Heights are from the top face of the column's flange, on the slew axis.

- Job: the fixed shaft on which a manipulator's whole arm turns by hand.
- Flange below: bore 130 mm, 18 mm thick, six 13.5 mm holes on a 198 mm circle for M12 bolts from below. A 6.35 mm disc with a 131 mm bore lies on it and is clamped by this part.
- Bearings, back to back: a 32014 (70 x 110 x 25) with its cone's back at 40 mm, and a 32012 (60 x 95 x 23) with its back at 174 mm.
- An 80 x 110 x 10 lip seal runs at 27 to 37 mm. The housing round the bearings starts at 27 mm.
- A KM12 nut (M60 x 2) with its tab washer sets the bearings. A cap closes the top at 192 mm.
- Load: 1.6 kN down; 2.9 kN m of tilting that reverses as the arm slews; 4.2 kN m at rare peaks.
- Needed: 40 a year.

The moment is highest at the lower cone, where the shaft is 70 mm: 2.9 kN m over 33.7 cm³ is about 85 MPa, and it reverses. I therefore use C45 and turn shaft and flange from one bar, with no weld near that section. The corner under the cone has a 1.5 mm fillet, the one at the flange 3 mm.

Diameters fall toward the top, 80, 70 and 60 mm, so the lower cone passes the upper seat freely. Both seats are cut in one chucking, which keeps them in line, and are 0.02 mm over size for a tight cone.

The flange is 226 mm across and 18.6 mm thick, which gives the M12 threads one and a half diameters. The pilot is 129.9 mm and reaches 12 mm into the column's flange. A slot at the top takes the washer's tab, and the shaft ends at 189 mm, 3 mm under the cap.

The model, in CadQuery:

```python
"""Spindle."""

import math
import cadquery as cq

DISC_T = 6.35
SPINDLE_PCD = 198
SPINDLE_FLANGE_D, SPINDLE_FLANGE_Z, SPINDLE_PILOT_D, SPINDLE_PILOT = 226, 25, 130, 12
SEAT_FIT = 0.02  # on the diameter: m6 under the cones, M7 round the cups
MAIN_BEARING = dict(bore=70, t=25)  # 32014, the slew's lower one
SLEW_BEARING = dict(bore=60, t=23)  # 32012
CONE_EDGE, HUB_FILLET = 1.5, 3
SLEW_LAND = 80
SLEW_KEY = 9.525
SLEW_LOW, SLEW_HIGH, SPINDLE_TOP = 40, 174, 189  # the cones' backs over the column flange


def groove(r, floor, z, width):
    """Four corners of a square groove, going up."""
    return [(r, z - width / 2), (floor, z - width / 2), (floor, z + width / 2), (r, z + width / 2)]


SPINDLE_FILLETS = {(SLEW_LAND / 2, SPINDLE_FLANGE_Z): HUB_FILLET, ((MAIN_BEARING["bore"] + SEAT_FIT) / 2, SLEW_LOW): CONE_EDGE}


def spindle_profile():
    thread, pilot, flange, land = SLEW_BEARING["bore"] / 2, SPINDLE_PILOT_D / 2 - 0.05, SPINDLE_FLANGE_D / 2, SLEW_LAND / 2
    main, seat, low, high = (MAIN_BEARING["bore"] + SEAT_FIT) / 2, thread + SEAT_FIT / 2, SLEW_LOW + MAIN_BEARING["t"] + 1, SLEW_HIGH - SLEW_BEARING["t"] - 4
    return [(0, -SPINDLE_PILOT), (pilot - 1, -SPINDLE_PILOT), (pilot, 1 - SPINDLE_PILOT), (pilot, DISC_T), (flange - 1, DISC_T), (flange, DISC_T + 1), (flange, SPINDLE_FLANGE_Z - 1),
            (flange - 1, SPINDLE_FLANGE_Z), (land, SPINDLE_FLANGE_Z), (land, SLEW_LOW - 2), (land - 0.5, SLEW_LOW), (main, SLEW_LOW), (main, low), (main - 0.5, low + 3), (seat, high), (seat, SLEW_HIGH - 5),
            *groove(thread, thread - 1.5, SLEW_HIGH - 3, 4)[1:], (thread, SPINDLE_TOP - 1.5), (thread - 1.5, SPINDLE_TOP), (0, SPINDLE_TOP)]


SLEW_KEY_L = 14
KEY_DEEP = 2.5
SPINDLE_TAP = 12  # M12, right through the flange


def keyway(width, radius, end, length):
    """The slot for a tab washer, from the shaft's end; it is cut to both sides of the end, so it serves an upper or a lower one."""
    return (
        cq.Workplane("YZ", origin=(radius - KEY_DEEP, 0, end))
        .slot2D(2 * abs(length) + width, width, 90)
        .extrude(2 * KEY_DEEP)
    )


spindle = cq.Workplane("XZ").polyline(spindle_profile()).close().revolve(360, (0, 0), (0, 1))

for (r, z), radius in SPINDLE_FILLETS.items():
    spindle = (
        spindle.edges("%CIRCLE")
        .filter(lambda edge: math.dist((edge.radius(), edge.Center().z), (r, z)) < 0.01)
        .fillet(radius)
    )

spindle = spindle.cut(keyway(SLEW_KEY, SLEW_BEARING["bore"] / 2, SPINDLE_TOP, SLEW_KEY_L))

result = (
    spindle.copyWorkplane(cq.Workplane("XY", origin=(0, 0, SPINDLE_FLANGE_Z)))
    .polarArray(SPINDLE_PCD / 2, 30, 360, 6)
    .hole(SPINDLE_TAP)
)
```
